- Swings on a pivot and presses a pulley on a belt; 60,000 a year.
- Datum: pivot axis; heights forward from the rear plate's back; angles anticlockwise from the released arm, seen from the front.
- Shaft: 14 mm, knurled, head 19 x 4. Front bush's flange ends at height 44.
- Bearing 17 x 40 x 12, centred at radius 55, height 76.25; M10 x 30 bolt over a 2 mm washer.
- Pulley: 70 mm across, rim's back at height 63, hub's at 68.75.
- Belt passes at height 64.
- Spring: 6.5 wire, 50 mean diameter, front at height 59, 7.25 pitch, end 3 mm past 0°; 1,180 N on its end, 580 N axially.
- Seal ring: 60.4 mm collar to height 48, lip to 43.4.
- Housing stops, drafted 1.5°: face 2.6 mm past 0° at its top, height 35.5; face at about -60°, top 42. Travel 40°, clockwise.
- Half-inch square drive, 75 N m. 5 mm pin: radius 37.5, -154° when 39° back.
- Belt load 680 N; spray, 120 °C.

Lever, spring seat, stops and bearing spigot all belong to one moving body, so the arm is a single pressure die casting in aluminium A380. The lever is pocketed and ribbed in place of solid metal.

A cap, 67 mm across, covers the spring and carries its ribs, abutment and backrest. Its front stays at height 62, behind the belt. The hub ends at 45, 1 mm off the bush.

Shaft hole and spigot are cut in one holding, so that they are parallel. The spigot ends 0.5 mm inside the bearing, so the washer clamps the inner ring. The M10 thread starts below the shoulder and keeps the bolt's pull out of the spigot. A cast shield covers the bearing from behind.

The finger meets the free stop, and a 20 degree heel braces it and meets the load stop. The wrench socket sits in a 30 mm boss, with at least 5.7 mm of wall at its outer corners, blended into the cap. Toward the spring the wall is only 2.3 mm at its thinnest. The finger is bare casting and may break if the arm is let fly.

The part in CadQuery (millimetres):

```python
"""Arm."""

import cadquery as cq
from math import acos, asin, cos, degrees, radians, sin, tan

DRAFT_OUT, DRAFT_CORE, DRAFT_IN = 1.5, 2, 3  # outsides, deep cores, pockets
EDGE_R, ROOT_R, CORNER_R = 1.4, 0.6, 2.5  # edges, floors of pockets, their corners
STOCK, CHAMFER = 0.5, 0.5  # on machined faces
RIB_W = 3.4
GATE_W, GATE_T, GATE_LAND = 14, 2, 0.3  # the flat where the gate is cut off
FLOOR_TOP = 9
GUSSETS = 8
GUSSET_R = 20.5
ARM_LENGTH = 55
CAP_R, CAP_RIM, ARM_PART, ARM_FRONT = 33.5, 44.5, 61, 62
CAP_BORE_R, CAP_ROOF, CAP_RIB_END, HUB_R, HUB_END = 30.5, 59, 48, 12.5, 45
BOSS_R, LEVER_REAR, LEVER_SLOPE, LEVER_WALL, LEVER_FLOOR, LEVER_CORNER_R = 11.3, 50, 6, 3.8, 58.5, 1.8
FINGER_FROM, FINGER_TO, FINGER_W, FINGER_END, FINGER_BLEND = 33.5, 42, 6.4, 31, 2.5
HEEL_R, HEEL_ARC, FINGER_ROOT_R, FINGER_FOOT_R = 41, 20, 1.5, 5  # the heel braces the finger and meets the load stop
HEEL_CORE_AT, HEEL_CORE_W, HEEL_CORE_L, HEEL_CORE_END = 36, 4.5, 9, 48
SHIELD_R, SHIELD_REAR, SHIELD_FRONT, SHIELD_WALL, SHIELD_BLEND = 26, 59.5, 66, 2.5, 2
TIP_HOLE, TIP_HOLE_END = 13, 55
THREAD_CORE, THREAD_WAIST = 8, 68
SOCKET_AF, SOCKET_AT, SOCKET_BOSS_R, SOCKET_END = 12.8, 39, 15, 49  # for a 1/2 inch square drive, ISO 1174
SOCKET_FOOT_R = 8  # blends the boss into the cap, on the side that the wrench stretches
LOCK_D, LOCK_AT, LOCK_BOSS_R, LOCK_ANGLE = 5.2, 37.5, 5.5, -115
PULLEY_W = 26.5
PULLEY_REAR = 63
BEARING_W = 12
SPIGOT_D, SPIGOT_SHORT = 16.99, 0.5  # 17 g6 for the 6203, ends inside its inner ring
BOLT_D = 10
BOLT_HOLE = 10.5  # clearance for M10 in washer and spigot, ISO 273 fine
PULLEY_Z = PULLEY_REAR + PULLEY_W / 2
SHOULDER_Z = PULLEY_Z - BEARING_W / 2
WASHER_Z = SHOULDER_Z + BEARING_W
SPIGOT_END = WASHER_Z - SPIGOT_SHORT
SHAFT_HOLE = 14
HEAD_H = 4
HEAD_SEAT_D = 20
WIRE = 6.5
COIL_R = 25
TURNS = 6
LEG = 3
ABUTMENT_T, ABUTMENT_H, BACKREST_ARC = 6, 6, 60
FITTED_LENGTH = CAP_ROOF - FLOOR_TOP
PITCH = (FITTED_LENGTH - WIRE) / TURNS


def lean(height, angle):
    """How far a face at that angle moves aside over that height."""
    return height * tan(radians(angle))


def polar(r, angle):
    return r * cos(radians(angle)), r * sin(radians(angle))


def spun(body, angle):
    """A body, rotated about z."""
    return body.rotate((0, 0, 0), (0, 0, 1), angle)


def drafted(outline, z0, z1, angle, end_r=0):
    """An outline at z0, extruded up or down to z1 with draft, and its far edge rounded."""
    body = cq.Workplane().placeSketch(outline).extrude(abs(z1 - z0), taper=angle)
    if end_r:
        end = max(body.faces().vals(), key=lambda face: face.Center().z)
        body = body.newObject([end]).edges().fillet(end_r)
    return (body if z1 > z0 else body.mirror("XY")).translate((0, 0, z0))


def turned(points):
    """A profile of (radius, height) points, revolved about z."""
    return cq.Workplane("XZ").polyline(points).close().revolve(360, (0, 0, 0), (0, 1, 0))


def pin(r, z0, z1, angle, end_r=0):
    """A round boss or core pin, of radius r at z0, that tapers toward z1."""
    return drafted(cq.Sketch().circle(r), z0, z1, angle, end_r)


def bar(x0, x1, y0, y1, r=0.8):
    """A rectangle with round corners."""
    centre = ((x0 + x1) / 2, (y0 + y1) / 2)
    return cq.Sketch().push([centre]).rect(x1 - x0, y1 - y0).reset().vertices().fillet(r).reset()


def link(r0, r1, length):
    """Two circles along x, joined by their tangents."""
    a = degrees(acos((r0 - r1) / length))
    big = cq.Edge.makeCircle(r0, cq.Vector(0, 0, 0), cq.Vector(0, 0, 1), a, 360 - a)
    small = cq.Edge.makeCircle(r1, cq.Vector(length, 0, 0), cq.Vector(0, 0, 1), -a, a)
    return cq.Sketch().face([
        big,
        small,
        cq.Edge.makeLine(big.endPoint(), small.startPoint()),
        cq.Edge.makeLine(small.endPoint(), big.startPoint()),
    ])


def pocket(r0, r1, length, wall, hub_r, boss_r, corner_r, rib=0):
    """The room in a link between its side walls, its hub, its boss and its rib."""
    outline = link(r0 - wall, r1 - wall, length).circle(hub_r, mode="s").clean()
    outline = outline.push([(length, 0)]).circle(boss_r, mode="s").reset()
    if rib:
        outline = outline.rect(2 * length, rib, mode="s")
    return outline.vertices().fillet(corner_r).reset()


def sector(inner_r, outer_r, arc):
    """A piece of a ring that runs clockwise from x, with round corners."""
    return (
        cq.Sketch()
        .polygon([(0, 0), polar(2 * outer_r, -arc), (2 * outer_r, 0), (0, 0)])
        .circle(outer_r, mode="i")
        .circle(inner_r, mode="s")
        .clean()
        .vertices()
        .fillet(1.1)
        .reset()
    )


def spring_seat(hub_r, gusset_h):
    """One end of the spring room: gussets, ribs that rise with the end turn, the abutment for the wire's
    end, and a quarter turn from it a curved backrest for the sideways reaction."""
    wall = CAP_BORE_R + 1
    rest = COIL_R + WIRE / 2 - lean(WIRE / 2 + PITCH / 4, DRAFT_IN)
    gusset = drafted(bar(hub_r - 2, GUSSET_R, -RIB_W / 2, RIB_W / 2, 1), 0, gusset_h, DRAFT_CORE)
    gusset = gusset.cut(turned([(GUSSET_R, PITCH), (GUSSET_R, gusset_h), (hub_r + 1, gusset_h)]))
    seat = gusset
    for angle in range(360 // GUSSETS, 360, 360 // GUSSETS):
        rib = bar(GUSSET_R - 3, wall, 0.2 - RIB_W / 2, RIB_W / 2 - 0.2)
        seat = seat.union(spun(gusset, angle))
        seat = seat.union(spun(drafted(rib, 0, PITCH * (angle - 3) / 360, DRAFT_IN), angle))
    seat = seat.union(drafted(bar(GUSSET_R, wall, -LEG - ABUTMENT_T, -LEG), 0, ABUTMENT_H, DRAFT_CORE))
    backrest = drafted(sector(rest, wall, BACKREST_ARC), 0, PITCH, DRAFT_IN)
    return seat.union(spun(backrest, 90 + BACKREST_ARC / 2))


def lock_core(angle, z0, z1):
    """A hole for the lock pin, cored from both ends."""
    front, rear = [pin((LOCK_D - STOCK) / 2, mouth, (z0 + z1) / 2, DRAFT_IN) for mouth in (z0, z1)]
    return front.union(rear).translate((*polar(LOCK_AT, angle), 0))


def gate_land(r, parting):
    return drafted(bar(r - 2, r + GATE_LAND, -GATE_W / 2 - 0.5, GATE_W / 2 + 0.5, 0.4), parting, parting - GATE_T, 1)


def stop_cove(offset):
    """A cove between the cap's wall and a face that meets a stop, which is offset from a radius."""
    reach = CAP_R + FINGER_FOOT_R - 0.6
    centre = polar(reach, degrees(asin((offset + FINGER_FOOT_R - 0.5) / reach)))
    return (
        cq.Workplane("XY", origin=(0, 0, CAP_RIM))
        .polyline([(0, 0), (centre[0], -1), centre])
        .close()
        .extrude(LEVER_FLOOR - CAP_RIM)
        .cut(pin(FINGER_FOOT_R, CAP_RIM, LEVER_FLOOR, DRAFT_OUT).translate((*centre, 0)))
    )


def stop_finger():
    """The lever's middle rib rises into the finger. With its heel it stands on the cap's wall, and blends into the rim."""
    finger = (
        stop_cove(FINGER_W / 2)
        .union(spun(stop_cove(0).mirror("XZ"), -HEEL_ARC))
        .union(drafted(bar(CAP_BORE_R, FINGER_TO, -FINGER_W / 2, FINGER_W / 2, 1.5), LEVER_FLOOR, FINGER_END, DRAFT_OUT, ROOT_R))
        .union(drafted(sector(CAP_BORE_R, HEEL_R, HEEL_ARC), LEVER_FLOOR, FINGER_END + 1, DRAFT_OUT, 0.3))
        .cut(pin(FINGER_FROM, FINGER_END, CAP_RIM, DRAFT_OUT, FINGER_ROOT_R))
    )
    # Its outer face blends into the pulley boss
    face, toe = FINGER_TO - 0.4, ARM_LENGTH - BOSS_R + 1
    blend = (
        cq.Workplane("XZ")
        .polyline([(face - 1, CAP_RIM), (face - 0.1, CAP_RIM), (face, LEVER_REAR), (toe, LEVER_REAR),
                   (toe, LEVER_FLOOR), (face - 1, LEVER_FLOOR)])
        .close()
        .extrude(FINGER_W / 2 - 1, both=True)
        .edges(cq.selectors.NearestToPointSelector((face, 0, LEVER_REAR)))
        .fillet(FINGER_BLEND)
    )
    return finger.union(blend)


def heel_core():
    """Cores out the heel's root from the front."""
    half = HEEL_CORE_W / 2
    return drafted(bar(HEEL_CORE_AT - half, HEEL_CORE_AT + half, -HEEL_CORE_L, 0, 2), ARM_FRONT, HEEL_CORE_END, DRAFT_IN)


def tool_lug():
    """Carries the square socket and the lock pin's hole, behind the belt's track."""
    outline = (
        cq.Sketch()
        .circle(CAP_R - 0.2)
        .face(link(SOCKET_BOSS_R, SOCKET_BOSS_R, SOCKET_AT), angle=-90)
        .face(link(LOCK_BOSS_R + 3, LOCK_BOSS_R, LOCK_AT), angle=LOCK_ANGLE)
        .clean()
        .vertices(cq.selectors.NearestToPointSelector((SOCKET_BOSS_R, -CAP_R, 0)))
        .fillet(SOCKET_FOOT_R)
        .reset()
        .vertices(cq.selectors.NearestToPointSelector((*polar(LOCK_AT + LOCK_BOSS_R, LOCK_ANGLE), 0)))
        .fillet(CORNER_R)
        .reset()
    )
    lock_boss = drafted(link(LOCK_BOSS_R, LOCK_BOSS_R - 0.5, LOCK_AT), SOCKET_END + 1, CAP_RIM, DRAFT_OUT, ROOT_R)
    return (
        drafted(outline, ARM_PART, SOCKET_END, DRAFT_OUT, ROOT_R)
        .union(drafted(outline, ARM_PART, ARM_FRONT, DRAFT_IN, 0.8))
        .union(spun(lock_boss, LOCK_ANGLE))
    )


def socket():
    """The square hole by which the fitter winds the arm back."""
    half = SOCKET_AF / 2 + lean(ARM_FRONT - SOCKET_END, DRAFT_OUT)
    return drafted(bar(-half, half, -half, half), ARM_FRONT, SOCKET_END, DRAFT_OUT).translate((0, -SOCKET_AT, 0))


def arm_casting():
    pockets = pocket(CAP_R, BOSS_R, ARM_LENGTH, LEVER_WALL, CAP_R, BOSS_R, LEVER_CORNER_R, FINGER_W - 0.6)
    tip = (ARM_LENGTH, 0, 0)

    # Lever, sloping toward the cap, blended into the bearing shield
    knee = cq.Vector(ARM_LENGTH - BOSS_R - 1, 0, LEVER_REAR)
    run = 2 * ARM_LENGTH
    drop = lean(run, LEVER_SLOPE)
    slope = (
        cq.Workplane("XZ", origin=knee.toTuple())
        .polyline([(-run, drop), (-run, -drop), (run, -drop)])
        .close()
        .extrude(ARM_LENGTH, both=True)
    )
    arm = drafted(link(CAP_R - 0.3, BOSS_R, ARM_LENGTH), ARM_PART, LEVER_REAR, DRAFT_OUT).cut(slope)
    arm = (
        arm.edges()
        .filter(lambda e: e.BoundingBox().zmax < SHIELD_REAR and (e.Center() - knee).Length > 1)
        .fillet(1)
    )
    arm = arm.union(pin(SHIELD_R, ARM_PART, SHIELD_REAR, DRAFT_IN, EDGE_R).translate(tip))
    shield_centre = cq.Vertex.makeVertex(ARM_LENGTH, 0, SHIELD_REAR)
    arm = (
        arm.edges()
        .filter(lambda e: abs(e.Center().z - SHIELD_REAR) < 0.001 and e.distance(shield_centre) < BOSS_R + 1)
        .fillet(SHIELD_BLEND)
    )
    arm = (
        arm.cut(drafted(pockets, LEVER_REAR, LEVER_FLOOR, DRAFT_IN, ROOT_R))
        .union(drafted(link(CAP_R, BOSS_R, ARM_LENGTH), ARM_PART, ARM_FRONT, DRAFT_IN, 0.8))
        .union(stop_finger())
        .union(tool_lug())
    )

    # Cap, hub and spring seat
    seat = spring_seat(HUB_R, CAP_ROOF - CAP_RIB_END)
    arm = (
        arm.union(pin(CAP_R, ARM_PART, CAP_RIM, DRAFT_OUT, 0.5))
        .union(spun(gate_land(CAP_R, ARM_PART), 180))
        .cut(pin(CAP_BORE_R, CAP_RIM, CAP_ROOF, DRAFT_IN, ROOT_R))
        .union(pin(HUB_R, CAP_ROOF, HUB_END, DRAFT_IN))
        .union(seat.rotate((0, 0, 0), (1, 0, 0), 180).translate((0, 0, CAP_ROOF)))
    )

    # Shield's skirt, spigot and cored bolt hole
    arm = (
        arm.union(pin(SHIELD_R, ARM_PART, SHIELD_FRONT, DRAFT_IN, 0.5).translate(tip))
        .cut(pin(SHIELD_R - SHIELD_WALL, SHIELD_FRONT, ARM_FRONT, DRAFT_IN, ROOT_R).translate(tip))
        .union(pin(BOSS_R, ARM_FRONT, SHOULDER_Z + STOCK, DRAFT_OUT).translate(tip))
        .union(pin(SPIGOT_D / 2 + 0.7, SHOULDER_Z, SPIGOT_END + STOCK, DRAFT_OUT).translate(tip))
        .cut(pin(TIP_HOLE / 2, LEVER_REAR, TIP_HOLE_END, DRAFT_IN, ROOT_R).translate(tip))
        .cut(pin(THREAD_CORE / 2, TIP_HOLE_END, THREAD_WAIST, DRAFT_IN).translate(tip))
        .cut(pin(BOLT_HOLE / 2 - STOCK, SPIGOT_END + STOCK, THREAD_WAIST, DRAFT_IN).translate(tip))
    )

    # Cored holes in the heel, and for wrench, lock pin and shaft
    return (
        arm.cut(heel_core())
        .cut(socket())
        .cut(lock_core(LOCK_ANGLE, CAP_RIM, ARM_FRONT))
        .cut(pin((HEAD_SEAT_D - STOCK) / 2, ARM_FRONT, ARM_FRONT - HEAD_H + STOCK, DRAFT_IN))
        .cut(pin((SHAFT_HOLE - STOCK) / 2, ARM_FRONT - HEAD_H + STOCK, HUB_END, DRAFT_IN))
    )


r, top = SPIGOT_D / 2, SPIGOT_END + STOCK
round_spigot = [(r, SHOULDER_Z), (BOSS_R, SHOULDER_Z), (BOSS_R, top), (0, top),
                (0, SPIGOT_END), (r - CHAMFER, SPIGOT_END), (r, SPIGOT_END - CHAMFER)]
arm = (
    arm_casting()
    .copyWorkplane(cq.Workplane("XY", origin=(0, 0, ARM_FRONT)))
    .cboreHole(SHAFT_HOLE, HEAD_SEAT_D, HEAD_H)
    .moveTo(*polar(LOCK_AT, LOCK_ANGLE))
    .hole(LOCK_D)
    .cut(turned(round_spigot).translate((ARM_LENGTH, 0, 0)))
)
# The thread begins under the shoulder, so that the bolt doesn't pull on the spigot
arm = (
    arm.copyWorkplane(cq.Workplane("XY", origin=(ARM_LENGTH, 0, SPIGOT_END)))
    .cboreHole(BOLT_D, BOLT_HOLE, SPIGOT_END - SHOULDER_Z)
)

result = arm
```
